When a stacker's forks come to rest, its lift chains go slack and could climb out of their sheaves. A guard is needed above each of two sheaves and above a cable pulley next to one of them.
- All three wheels have flanges of 136 mm diameter and are about 36 mm wide.
- A steel plate spans them, its underside 92 mm above their axes. The guard hangs from it.
- The chain's outer edge runs at 69.5 mm radius, and the groove is 13.5 mm deep. The cable sleeve runs at 67 mm.
- Sheave and pulley are 44 mm apart, centre to centre; a cheek stands 22 mm from each sheave's middle.
- Only slack chain touches it, and it never carries the load.
- 450 a year, same piece in all three places.

The gap matters, not the strength. A 20 mm square bar under the plate ends 72 mm above the axis. That leaves 4 mm over the flanges and 2.5 mm over the chain, while the chain would have to rise 13.5 mm to get over a flange. Over the pulley the cable sleeve has 5 mm.

The bar is cut 32 mm long, across the wheel. This covers the groove and the inner part of both flanges, and leaves 12 mm between neighbouring guards and 6 mm to the cheek. It is S355 like ordinary welded frame parts, and is welded to the plate's underside. One saw cut per piece is all the work, with no holes or screws that could come loose above a chain.

The model, in FreeCAD:

```python
"""Chain keeper. Stands so close over a sheave or the pulley that a slack chain can't climb the flange.

z is the height above the floor with the mast lowered: the plate's underside is at 2260, the wheel's axis at 2168 and along y.
"""

import FreeCAD as App
import Part
from FreeCAD import Vector

MAST_TOP = 2260
SHEAVE_W = 36
CHAIN_KEEPER = 20

width = SHEAVE_W - 4

result = Part.makeBox(
    CHAIN_KEEPER, width, CHAIN_KEEPER,
    Vector(-CHAIN_KEEPER / 2, -width / 2, MAST_TOP - CHAIN_KEEPER),
)
Part.show(result)
```
